The tail of a 6.2 g soft crawling robot rests and slides on this part, on a smooth floor. Friction should be near 0.3, between that of the robot's slick chin, at 0.15 or less, and its tacky head face, at over 1.5. It must also keep the tail from tipping sideways.

The datum is on the floor at the front of the tail foot. The foot is a silicone block 10 mm wide and about 7 mm long that can be cast on to the part. A yoke in the middle of the foot is put in from below and needs an opening 5.3 mm wide over the first 3.2 mm, and 8.1 mm wide over the first 0.9 mm. The tail slides both ways and must not catch. Width is limited to 30 mm. The part should hide little of the foot from a camera. Ten robots a year use one each.

Clear PET sheet gives a friction of about 0.3 and hardly shows. I make both skids and the sole of the foot as one 0.5 mm blank, cut on the laser, so they can't come out at different heights.

An arm 1.6 mm wide leaves each flank, runs 1 mm straight out and sweeps back on a 6 mm radius. The tips span 23.4 mm, more than twice the foot's width, which steadies the tail.

A slot 6 mm wide in the front leaves the yoke free to enter and forms two toes. These start 1.1 mm behind the datum, clear of the yoke's wide part. The toes turn up by 50 degrees and the heel by 90, both on a 1.2 mm radius, so the plate's front and rear edges don't catch. The arms stay flat. The bends are made hot over a form.

The toes reach 1.21 mm above the floor. A cut that ended at 1.2 mm would leave a hair 0.01 mm high from toe to toe, across the yoke's way in. I take the cut up to 1.5 mm, so that the slot runs out through the front edge.

The top is primed, and the foot is cast on it with the sheet sunk in by half its thickness.

The part in CadQuery (millimetres):

```python
"""Tail skids. In the frame of the foot; the underside lies on the floor."""

import math

import cadquery as cq

WIDTH = 10
FOOT_L = 7.2
HEEL_R = 1.2
SKID_T = 0.5
SKID_W = 1.6
SKID_OUT = 1  # straight, beyond the flank
SKID_R = 6
SKID_TURN = 55
SKID_X = 3.6  # behind the front of the foot
SKID_GAP = 6  # between the toes, for the yoke
SKID_GAP_H = 1.5  # the cut ends above the toes, which reach 1.21
TOE_X = 2.4
TOE_R = 1.2
TOE_TURN = 50
TOE_LIP = 0.6
HEEL_LIP = 0.8


def skid_arm():
    """In plan: it leaves the flank and sweeps back."""
    turn = math.radians(SKID_TURN)
    root, bend = (WIDTH + SKID_GAP) / 4, WIDTH / 2 + SKID_OUT
    inner, outer = SKID_R - SKID_W / 2, SKID_R + SKID_W / 2

    def tip(r):
        return (SKID_X + SKID_R - r * math.cos(turn), bend + r * math.sin(turn))

    return (
        cq.Workplane("XY")
        .moveTo(SKID_X - SKID_W / 2, root)
        .lineTo(SKID_X - SKID_W / 2, bend)
        .tangentArcPoint(tip(outer), relative=False)
        .tangentArcPoint(tip(inner), relative=False)
        .tangentArcPoint((SKID_X + SKID_W / 2, bend), relative=False)
        .lineTo(SKID_X + SKID_W / 2, root)
        .close()
        .extrude(SKID_T)
    )


def toe(r, lip):
    """A point of the toe in side view: the end of its bend, or of its lip."""
    turn = math.radians(TOE_TURN)
    return (
        TOE_X - r * math.sin(turn) - lip * math.cos(turn),
        TOE_R - r * math.cos(turn) + lip * math.sin(turn),
    )


arm, heel = skid_arm(), FOOT_L - HEEL_R
skids = (
    cq.Workplane("XZ")
    .moveTo(*toe(TOE_R, TOE_LIP))
    .lineTo(*toe(TOE_R, 0))
    .tangentArcPoint((TOE_X, 0), relative=False)
    .lineTo(heel, 0)
    .tangentArcPoint((FOOT_L, HEEL_R), relative=False)
    .lineTo(FOOT_L, HEEL_R + HEEL_LIP)
    .lineTo(FOOT_L - SKID_T, HEEL_R + HEEL_LIP)
    .lineTo(FOOT_L - SKID_T, HEEL_R)
    .tangentArcPoint((heel, SKID_T), relative=False)
    .lineTo(TOE_X, SKID_T)
    .tangentArcPoint(toe(TOE_R - SKID_T, 0), relative=False)
    .lineTo(*toe(TOE_R - SKID_T, TOE_LIP))
    .close()
    .extrude(WIDTH / 2, both=True)
    .cut(cq.Workplane("XY").box(2 * (SKID_X + SKID_W / 2), SKID_GAP, 2 * SKID_GAP_H))
    .union(arm)
    .union(arm.mirror("XZ"))
)

result = skids
```
